This is the tub of a hard case for a 14 inch snare drum. The case stands on a flat side and is carried from the crown opposite. Datum: the rim plane, on the axis of the round part.

- Drum: 400 mm across its lugs, 7.5 kg, at depths 7.5 to 141.5 mm, inside a lining of up to 10 mm.
- Lid: slides over the first 54 mm; inside radius 218.9 mm at the rim, flat side 214.9 mm from the axis. Its ridges at crown and flat side are 45.5 mm wide at the tip and 6 mm high, and cross its face 3.5 mm inside the rim plane.
- Strap, 38 × 1.5 mm: round crown, back and flat side; 5 mm rivets on the back at ±60 mm.
- Handle: 5 mm rivets at ±39 mm, depths 66 and 112 mm, on 20 mm washers; 400 N outward.
- The next case's lid has an X, 8 mm high and about 100 mm across its rounded waist, with arms at 48°, to nest in the back. The strap's channel splits the X, and the buckle, 48 mm wide, lies in line with it.
- Ground: 219 mm from the axis.
- Frost, wet; 5,000 a year.

The tub is deep, has to stay tough in frost and is made 5,000 times a year, so I choose rotationally moulded polyethylene with an even 3.2 mm wall and 1° of draft.

The outside radius at the rim is 217.4 mm, which leaves the lid 1.5 mm of play. Channels 48 mm wide and 6 mm deep in crown and flat side take the strap and let the lid's ridges nest. Those ridges reach 3.5 mm past the rim plane, so the rim is notched 64 × 6 mm at both places to let it seat beside them.

On the back, pads 6 mm high leave room for the X and a lane more than 70 mm wide for the strap. Strap, washer and rivet together stand less than 4 mm high there, below the pads. Two feet, 36 × 80 mm, bring the flat side out to the ground line.

Each handle rivet pulls 100 N. Round a 20 mm washer the wall sees 100 / (π × 20 × 3.2) = 0.5 MPa in shear, so the washers won't punch through. But the four rivets also bend the wall: a flat plate clamped all round would see roughly 3 × 400 / (2π × 3.2²) = 19 MPa at its edge, and polyethylene for this process yields at about 10 to 18 MPa. The crown's curve and the closed end near by lower that, by how much I haven't worked out. So it is open whether 3.2 mm is enough under the handle: a moulded tub must hold the 400 N there first, and if it yields, the wall has to be thicker at that place.

CAD program (FreeCAD, mm):

```python
"""Base."""

import FreeCAD as App
import Part
from FreeCAD import Vector
from math import asin, atan, atan2, cos, degrees, radians, sin, sqrt, tan

WALL = 3.2
DRAFT = 1
SLOPE = tan(radians(DRAFT))
LID_R, LID_FLAT, LID_DEPTH = 223, 219, 60  # at the rim
FLANK, CORNER_R, EDGE_R = 30, 20, 10  # the flanks lean in to the flat side
STEP, STEP_DRAFT, STEP_R, ROOT_R = 8, 15, 5, 3  # stacking relief
STEP_SET_BACK = 0.5  # the relief runs out just inside the wall
WAIST = 46
ARM_ANGLE = 48
BAY_TIP, BAY_KNEE, BAY_HALF, BEND_R = 80, 152, 56, 18
CHANNEL_D = 6
CHANNEL_DRAFT = 20
LIP_R, GROOVE_R = 3.5, 1.5
LID_PLAY = 1.5
LID_SEAT_R = EDGE_R - WALL  # the base's rim seats in the lid's inside corner, on six lands round the case
RIM_Y = EDGE_R - sqrt(LID_SEAT_R**2 - (LID_SEAT_R - LID_PLAY) ** 2)
RIM_NOTCH_W, RIM_NOTCH_D, RIM_NOTCH_R = 64, 6, 3  # the rim stays clear of the lid's channel
BACK_Y, BACK_PAD_H = 161, 6
BASE_DEPTH = BACK_Y - RIM_Y
BASE_INSET = (LID_DEPTH - EDGE_R) * SLOPE + WALL + LID_PLAY
BASE_CHANNEL_W = 48  # the lid's channel nests in it
PAD_LAP, PAD_GAP = 6, 70  # the pads on the back take the strap, and the next case's X and buckle
FOOT_X, FOOT_Y, FOOT_W, FOOT_L, FOOT_R, FOOT_DRAFT = 70, 117, 36, 80, 10, 20
FAR = 260  # beyond the rim
FOAM = 10
PIVOT_Y = 95
CROWN_R = LID_R - BASE_INSET - (PIVOT_Y - RIM_Y) * SLOPE
RIVET_X, RIVET_Y = 39, 23
RIVET_HOLE = 5.2
STRAP_RIVET_Z = 60  # the strap girds the whole case; two rivets on the back only keep it there
PLATE_AT = App.Placement(
    Vector(0, CROWN_R, PIVOT_Y - RIM_Y),
    App.Rotation(Vector(-1, 0, 0), Vector(0, -SLOPE, 1), Vector(0, 1, SLOPE), "ZXY"),
)
PLATE_HOLES = [
    App.Placement(
        Vector(0, y, 0),
        App.Rotation(Vector(0, 1, 0), degrees(asin(x / CROWN_R))),
        Vector(0, 0, -CROWN_R),
    )
    for x in (-RIVET_X, RIVET_X)
    for y in (-RIVET_Y, RIVET_Y)
]
HANDLE_HOLES = [PLATE_AT * hole for hole in PLATE_HOLES]
STRAP_HOLES = [App.Placement(Vector(0, side * STRAP_RIVET_Z, BASE_DEPTH), App.Rotation()) for side in (1, -1)]


def corner_x(r, flat):
    """Where a flank that is tangent to radius r meets the flat side."""
    return (r - flat * sin(radians(FLANK))) / cos(radians(FLANK))


def outline(inset):
    """The D: a circle that runs out in two flanks to the flat side.

    A plan is a list of arcs (centre, radius, start angle, sweep), counterclockwise, with tangent lines between them.
    """
    r, flat = LID_R - inset, LID_FLAT - inset
    corner_r = max(CORNER_R - inset, FOAM / 2)
    x, y = corner_x(r - corner_r, flat - corner_r), corner_r - flat
    return [
        (Vector(0, 0, 0), r, -FLANK, 180 + 2 * FLANK),
        (Vector(-x, y, 0), corner_r, 180 + FLANK, 90 - FLANK),
        (Vector(x, y, 0), corner_r, 270, 90 - FLANK),
    ]


def rounded_polygon(points, r):
    """The plan of a convex, counterclockwise polygon with rounded corners."""
    corners = [Vector(x, y, 0) for x, y in points]
    plan = []
    for before, corner, after in zip(corners[-1:] + corners[:-1], corners, corners[1:] + corners[:1]):
        d1, d2 = (corner - before).normalize(), (after - corner).normalize()
        n1, n2 = Vector(d1.y, -d1.x, 0), Vector(d2.y, -d2.x, 0)
        centre = corner - (n1 + n2) * (r / (1 + n1.dot(n2)))
        start, end = degrees(atan2(n1.y, n1.x)), degrees(atan2(n2.y, n2.x))
        plan.append((centre, r, start, (end - start) % 360))
    return plan


def drafted_solid(plan, height, draft, at=App.Placement()):
    """A solid of flat and conical sides on a plan; it narrows upwards if the draft is positive."""
    shrink = height * tan(radians(draft))
    axis = at.Rotation.multVec(Vector(0, 0, 1))

    def point(arc, part, level):
        centre, r, start, sweep = arc
        angle = radians(start + part * sweep)
        reach = r - level * shrink
        return at.multVec(centre + Vector(reach * cos(angle), reach * sin(angle), level * height))

    faces = []
    for arc, following in zip(plan, plan[1:] + plan[:1]):
        slant = Part.makeLine(point(arc, 0, 0), point(arc, 0, 1))
        faces.append(slant.revolve(at.multVec(arc[0]), axis, arc[3]))
        a, b = point(arc, 1, 0), point(following, 0, 0)
        c, d = point(following, 0, 1), point(arc, 1, 1)
        faces.append(Part.Face(Part.makePolygon([a, b, c, d, a])))
    for level in (0, 1):
        edges = []
        for arc, following in zip(plan, plan[1:] + plan[:1]):
            start, middle, end = [point(arc, part, level) for part in (0, 0.5, 1)]
            edges.append(Part.Arc(start, middle, end).toShape())
            edges.append(Part.makeLine(end, point(following, 0, level)))
        faces.append(Part.Face(Part.Wire(edges)))
    return Part.makeSolid(Part.makeShell(faces))


def back_pads():
    """Plans of the pads at their foot, inside the tub. There they lap over the X's arms; the draft on both draws them clear."""
    bay_slope = BAY_HALF / (BAY_KNEE - BAY_TIP)
    half = BAY_HALF + PAD_LAP
    tip = BAY_TIP - PAD_LAP / sin(atan(bay_slope))
    knee = tip + half / bay_slope
    side = [(tip, 0), (knee, -half), (FAR, -half), (FAR, half), (knee, half)]

    arm_slope = tan(radians(ARM_ANGLE))
    waist = WAIST - PAD_LAP / cos(radians(ARM_ANGLE))
    gap = PAD_GAP / 2
    right = [(gap, waist + gap * arm_slope), (FAR, waist + FAR * arm_slope), (gap, waist + FAR * arm_slope)]
    left = [(-x, y) for x, y in reversed(right)]

    pads = []
    for points, r in ((side, BEND_R + PAD_LAP), (right, BEND_R * 2 / 3), (left, BEND_R * 2 / 3)):
        for turn in (1, -1):
            pads.append(rounded_polygon([(turn * x, turn * y) for x, y in points], r))
    return pads


def midpoint(edge):
    return edge.valueAt(edge.getParameterByLength(edge.Length / 2))


def creases(shape, above=0.1):
    """The sharp edges of a part that lie above a height."""
    sharp = []
    for edge in shape.Edges:
        if edge.Degenerated:
            continue
        middle = midpoint(edge)
        if middle.z > above:
            sides = shape.ancestorsOfType(edge, Part.Face)
            normals = [face.normalAt(*face.Surface.parameter(middle)) for face in (sides[0], sides[-1])]
            if degrees(normals[0].getAngle(normals[1])) > 3:
                sharp.append(edge)
    return sharp


def tub(inset, depth):
    body = drafted_solid(outline(inset), depth, DRAFT)
    return body.makeFillet(EDGE_R, creases(body))


def embossed_tub(inset, depth, plans, step):
    """A tub with the plans raised on its closed end."""
    foot = depth - EDGE_R - 2
    limit = tub(inset + STEP_SET_BACK, depth + step)
    relief = []
    for plan in plans:
        pad = drafted_solid(plan, 3 * STEP, STEP_DRAFT, App.Placement(Vector(0, 0, foot), App.Rotation()))
        pad = pad.common(limit)
        relief.append(pad.makeFillet(STEP_R, creases(pad, foot + 0.1)))
    body = tub(inset, depth).fuse(relief).removeSplitter()
    return body.makeFillet(ROOT_R, creases(body))


def channel(inset, width):
    """The room that the strap channel takes from crown and flat side."""
    top, bottom = LID_R - inset - CHANNEL_D, inset + CHANNEL_D - LID_FLAT
    rise = 2 * EDGE_R
    flare = rise * tan(radians(CHANNEL_DRAFT))
    section = [(-width / 2, 0), (width / 2, 0), (width / 2 + flare, rise), (-width / 2 - flare, rise)]
    grooves = []
    for y, side in ((top, 1), (bottom, -1)):
        outward = Vector(0, side, SLOPE).normalize()
        along = Vector(0, -side * SLOPE, 1).normalize()
        points = [Vector(x, y, 0) + outward * h - along * FAR for x, h in section]
        face = Part.Face(Part.makePolygon(points + points[:1]))
        grooves.append(face.extrude(along * (2 * FAR)))
    return grooves


def groove_edges(part, width):
    return [e for e in creases(part) if abs(abs(midpoint(e).x) - width / 2) < 0.01]


def base_body():
    base = embossed_tub(BASE_INSET, BASE_DEPTH, back_pads(), BACK_PAD_H)
    base = base.cut(channel(BASE_INSET, BASE_CHANNEL_W)).removeSplitter()
    base = base.makeFillet(GROOVE_R, groove_edges(base, BASE_CHANNEL_W))
    base = base.makeFillet(LIP_R, creases(base))
    w, l = FOOT_W / 2, FOOT_L / 2
    foot_plan = rounded_polygon([(-w, -l), (w, -l), (w, l), (-w, l)], FOOT_R)
    feet = []
    for x in (FOOT_X, -FOOT_X):
        at = App.Placement(Vector(x, -LID_FLAT, FOOT_Y - RIM_Y), App.Rotation(Vector(1, 0, 0), -90))
        feet.append(drafted_solid(foot_plan, 2 * BASE_INSET, -FOOT_DRAFT, at))
    base = base.fuse(feet).removeSplitter()
    return base.makeFillet(STEP_R, creases(base))


base = base_body().Solids[0]
rim = min(base.Faces, key=lambda face: face.CenterOfMass.z)
base = base.makeThickness([rim], -WALL, 0.0001, True, False, 0, 0)
rim_notch = Part.makeBox(RIM_NOTCH_W, 2 * FAR, 2 * RIM_NOTCH_D, Vector(-RIM_NOTCH_W / 2, -FAR, -RIM_NOTCH_D))
rim_notch = rim_notch.makeFillet(RIM_NOTCH_R, [e for e in rim_notch.Edges if abs(e.Length - 2 * FAR) < 0.01])
base = base.cut(rim_notch)
rivet = Part.makeCylinder(RIVET_HOLE / 2, 3 * WALL, Vector(0, 0, -1.5 * WALL))
for hole in HANDLE_HOLES + STRAP_HOLES:
    rivet.Placement = hole
    base = base.cut(rivet)

result = base
Part.show(result)
```
